Close a female Luer port, with or without lugs, and pull out again in wet gloves. The port's mouth, our datum, is 4.270 to 4.315 mm across; it narrows 0.06 mm per mm and is at least 7.5 mm deep. The hub is 6.4 mm polypropylene. Keep to ISO 594-1's limits for a rigid male fitting: a tip of 3.925 to 3.990 mm, the same taper over 7.5 mm, and an edge radius up to 0.5 mm.

Allow 0.45 mm past first contact for seating. Once seated, keep the first 3 mm outside the mouth no wider than the taper, and end within 10 mm, inside an 8 mm circle.

Line pressure is 3 bar; a 20 N pull must not free it. Hands push up to 40 N and twist up to 100 N mm. Expect ethanol, bleach, and steam at 121 °C off the port. Up to 0.1 ml may stay inside. We need 1,000,000 a year.

Steam, bleach and a million a year point to injection-moulded medical polypropylene. A 3.96 mm tip, held to ±0.03, seats at most 6.9 mm deep, so a 10.5 mm cone keeps the flange 3.6 mm off the mouth.

The cone is cored from the tip by a 2.55 mm blind bore with 0.5° of draft. This keeps its wall at 0.7 to 1.1 mm, so it cools evenly and gives slightly as it wedges. The bore holds about 57 µl. A 1 mm end wall closes it and lets melt spread from a gate on the axis; a 0.5 mm deep well hides the gate's stub from the thumb.

Wet gloves need flats for the twist, so the grip is 4.65 mm square. The 6.35 mm flange ahead of it takes the push. Two opposite flats carry barbs with 0.17 mm square shoulders facing the flange, for pulling. These are undercuts and need sliding jaws; the other two flats stay plain.

The part in OpenSCAD (millimetres):

```openscad
// Plug. One moulding about Z, with the tip's face on z = 0.

$fn = 96;

TIP_D = 3.96;  // +-0.03, finer than general moulding: each cone insert is gauged and lapped to size
TAPER = 0.06;  // on the diameter
CONE_L = 10.5;
TIP_R = 0.15;  // lead-in
ROOT_R = 0.1;
FLANGE_D = 6.35;
FLANGE_T = 0.65;
GRIP_W = 4.65;  // across the flats
GRIP_L = 2.6;
CORNER_R = 0.1;
DRAFT = 1;  // on the flange's rim and the grip's flats
BARB_W = 4.95;  // over both crests
BARB_L = 1.2;
WELL_D = 2.4;
WELL_DEPTH = 0.5;
WELL_DRAFT = 30;
WELL_R = 0.4;
BORE_D = 2.55;
BORE_DRAFT = 0.5;
END_WALL = 1;  // between the bore and the well
FLOOR_R = 0.4;
ROOT_D = TIP_D + TAPER * CONE_L;
GRIP_Z = CONE_L + FLANGE_T;
LENGTH = GRIP_Z + GRIP_L;
BARB_Z = LENGTH - BARB_L;
WELL_Z = LENGTH - WELL_DEPTH;
BORE_L = WELL_Z - END_WALL;
REAR_W = GRIP_W - 2 * GRIP_L * tan(DRAFT);
eps = 0.001;

function unit(v) = v / norm(v);

// Arc of radius r that rounds corner p, from the side of a to the side of b
function fillet(a, p, b, r, n = 16) =
    let (
        u = unit(a - p),
        v = unit(b - p),
        half = acos(u * v) / 2,
        c = p + unit(u + v) * r / sin(half),
        s = p + u * r / tan(half) - c,
        e = p + v * r / tan(half) - c,
        sweep = 180 - 2 * half
    )
    [for (i = [0:n]) c + (s * sin(sweep * (1 - i / n)) + e * sin(sweep * i / n)) / sin(sweep)];

// Thin rounded rectangle, the end of a hull
module section(x, y, z) {
    translate([0, 0, z])
        linear_extrude(eps)
            offset(r = CORNER_R)
                square([x - 2 * CORNER_R, y - 2 * CORNER_R], center = true);
}

// Grip: a square neck and two barbs, with plain side flats and rounded corners
module grip() {
    neck = GRIP_W / 2 - (BARB_Z - GRIP_Z) * tan(DRAFT);
    hull() {
        section(GRIP_W, GRIP_W, GRIP_Z - eps);
        section(2 * neck, 2 * neck, BARB_Z);
    }
    hull() {
        section(BARB_W, 2 * neck, BARB_Z);
        section(REAR_W, REAR_W, LENGTH - eps);
    }
}

module gate_well() {
    bottom = [WELL_D / 2 - WELL_DEPTH * tan(WELL_DRAFT), WELL_Z];
    mouth = [WELL_D / 2, LENGTH];
    rotate_extrude()
        polygon(concat(
            [[0, WELL_Z]],
            fillet([0, WELL_Z], bottom, mouth, WELL_R),
            [mouth, [WELL_D / 2, LENGTH + eps], [0, LENGTH + eps]]
        ));
}

// Luer cone and flange
module cone_and_flange() {
    rim = FLANGE_D / 2 - FLANGE_T * tan(DRAFT);
    tip = [TIP_D / 2, 0];
    root = [ROOT_D / 2, CONE_L];
    rotate_extrude()
        polygon(concat(
            [[0, 0]],
            fillet([0, 0], tip, root, TIP_R),
            fillet(tip, root, [rim, CONE_L], ROOT_R),
            [[rim, CONE_L], [FLANGE_D / 2, GRIP_Z], [0, GRIP_Z]]
        ));
}

// Bore, open at the tip
module bore() {
    floor = BORE_D / 2 - BORE_L * tan(BORE_DRAFT);
    mouth = [BORE_D / 2, 0];
    rotate_extrude()
        polygon(concat(
            [[0, -eps], [BORE_D / 2, -eps], mouth],
            fillet(mouth, [floor, BORE_L], [0, BORE_L], FLOOR_R),
            [[0, BORE_L]]
        ));
}

difference() {
    union() {
        grip();
        cone_and_flange();
    }
    gate_well();
    bore();
}
```
